Along the top of each side of a carrier's hull, something must take the bolts of the removable deck frame. The hull's side is a flat steel wall whose upper edge runs level for 1,140 mm. The deck rests at the height of that edge on four 60 mm square tubes with 4 mm walls, which cross it 30, 390, 750 and 1,110 mm from its rear end. Each tube is held by an M12 × 16 cap screw put in from above, 20 mm outside the wall. Deck and load press down with about 15 kN over both sides, and when the crane's feet lift the machine, the carrier's 700 kg hangs mostly from the foremost pair of screws, 3.5 kN each. The place is wet and dirty; 120 are needed a year.

Four screws in line and a straight wall ask for no more than a bar. I take S355 flat bar 40 × 12, sawn to 1,140 and welded to the wall's outside with its top flush with the edge, so the tubes rest on both.

The screws lie 20 mm from the wall, which is the middle of the 40 mm width. Of each 16 mm screw, 4 mm is in the tube's wall and 12 mm is left for the thread. The bar's thickness gives exactly that, one diameter, so M12 is tapped through and no nuts are needed.

With 3.5 kN hanging on a screw, the root sees 3.5 kN × 20 mm = 70 N m. Spread over 60 mm of bar, that is 70,000 / 1,440 mm³ = 49 MPa.

The part in CadQuery (millimetres):

```python
"""Hull flange. x runs forward from the deck's middle, so the bar's rear end lies at x = -440; its top is z = 0."""

import cadquery as cq

HEAVY = 12
HULL_HEAD = 700
STEP_X = -440
FLANGE_W = 40
DECK_L = 1400
TUBE = 60
BAY = 360
CROSS_XS = [(TUBE - DECK_L) / 2] + [(DECK_L - TUBE) / 2 - k * BAY for k in (3, 2, 1, 0)]

flange = (
    cq.Workplane("XY", origin=(STEP_X, 0, -HEAVY))
    .box(HULL_HEAD - STEP_X, FLANGE_W, HEAVY, centered=(False, True, False))
    .faces(">Z")
    .workplane(origin=(0, 0, 0))
    .pushPoints([(x, 0) for x in CROSS_XS[1:]])
    .hole(12)
)

result = flange
```
